The lower edge of an upright glass screen is clamped along a robot's deck. This part is the fixed jaw on the right. Datum: x rearward from the wheel axle, y from the pane's mid-plane, z from the floor, mm.

1. The pane is 4 thick and starts at z 335. Foam, 3 thick, is squeezed to 2 between it and the jaw, up to about z 388.
2. An aluminium spacer, y ±4, z 292 to 332, x -325 to 255, carries the pane's weight and sets the squeeze.
3. The moving jaw on the left is drawn up by six M5 screws through the spacer at z 324, x -305 to 235 in steps of 108.
4. The mounting plate's top is at z 292, with M5 threads at y 33 and the same x.
5. The deck's inner edge has its underside at z 389. A person may tread there, 750 N.
6. A post's foot begins at x 262.

Two jobs meet here: a straight jaw for the glass, and a support for the deck's edge. A channel folded from 4 mm S235 does both.

Its web stands at y 4, flush with the spacer's face, so the foam gets its 2 mm from z 335 to 378. There the top bend, 8 in outer radius, begins to curve away, and the last 10 mm of foam are squeezed less or not at all. Only the 43 mm below are clamped as asked, so the rail as drawn misses point 1. The web must move back 1 mm, to y 5, and a flat steel strip, 1 mm thick and from z 292 to 388, must go in front of it, held by the same six clamp screws; the foam then has a flat face at y 4 over its whole height. The web carries six pressed-in M5 nuts, so the clamp can be tightened from the left alone. The top ledge at z 386 lies 3 mm under the deck and catches it when it is trodden on. With 750 N at the ledge's tip over 100 mm of length, the web sees 750 x 21 / 267 = 59 MPa.

The foot reaches y 46 and the ledge only 27, so a load on the ledge can't tip the rail. The heads of the foot screws also stay clear of the ledge, for a key from above. The rail is 580 mm long, as the spacer, and ends 7 mm before the post's foot.

The part in CadQuery (millimetres):

```python
"""Glass rail."""

import cadquery as cq

CLEAR = {3: 3.4, 4: 4.5, 5: 5.5, 6: 6.6, 8: 9, 10: 10.5}  # clearance holes
CLINCH = {4: (5.4, 7.9, 2), 5: (6.4, 8.7, 2), 6: (8.7, 11, 4)}  # self-clinching nuts: shank, body, height
STOUT = 4
LEDGE_Z = 292
GLASS_T = 4
RAIL_X, RAIL_FOOT, RAIL_LEDGE, RAIL_Z = (-325, 255), 46, 27, 386  # the ledge lies under the deck's inner edge
RAIL_SCREWS, RAIL_SCREW_Y = [-305 + 108 * k for k in range(6)], 33
CLAMP_Z = 324
GASKET_FITTED = 2
JAW = GLASS_T / 2 + GASKET_FITTED

rail = (
    cq.Workplane("YZ", origin=(RAIL_X[0], 0, 0))
    .polyline([
        (RAIL_LEDGE, RAIL_Z),
        (JAW, RAIL_Z),
        (JAW, LEDGE_Z),
        (RAIL_FOOT, LEDGE_Z),
        (RAIL_FOOT, LEDGE_Z + STOUT),
        (JAW + STOUT, LEDGE_Z + STOUT),
        (JAW + STOUT, RAIL_Z - STOUT),
        (RAIL_LEDGE, RAIL_Z - STOUT),
    ])
    .close()
    .extrude(RAIL_X[1] - RAIL_X[0])
)

# bends: inside radius, then outside radius
inside = cq.selectors.BoxSelector(
    (RAIL_X[0], JAW + STOUT - 1, LEDGE_Z), (RAIL_X[1], JAW + STOUT + 1, RAIL_Z)
)
rail = rail.edges("|X").edges(inside).fillet(STOUT)
rail = rail.edges("|X").edges("<Y").fillet(2 * STOUT)

clinch_bores = (
    cq.Workplane("XZ", origin=(0, JAW, 0))
    .pushPoints([(x, CLAMP_Z) for x in RAIL_SCREWS])
    .circle(CLINCH[5][0] / 2)
    .extrude(-STOUT)
)
foot_bores = (
    cq.Workplane("XY", origin=(0, 0, LEDGE_Z))
    .pushPoints([(x, RAIL_SCREW_Y) for x in RAIL_SCREWS])
    .circle(CLEAR[5] / 2)
    .extrude(STOUT)
)

result = rail.cut(clinch_bores).cut(foot_bores)
```
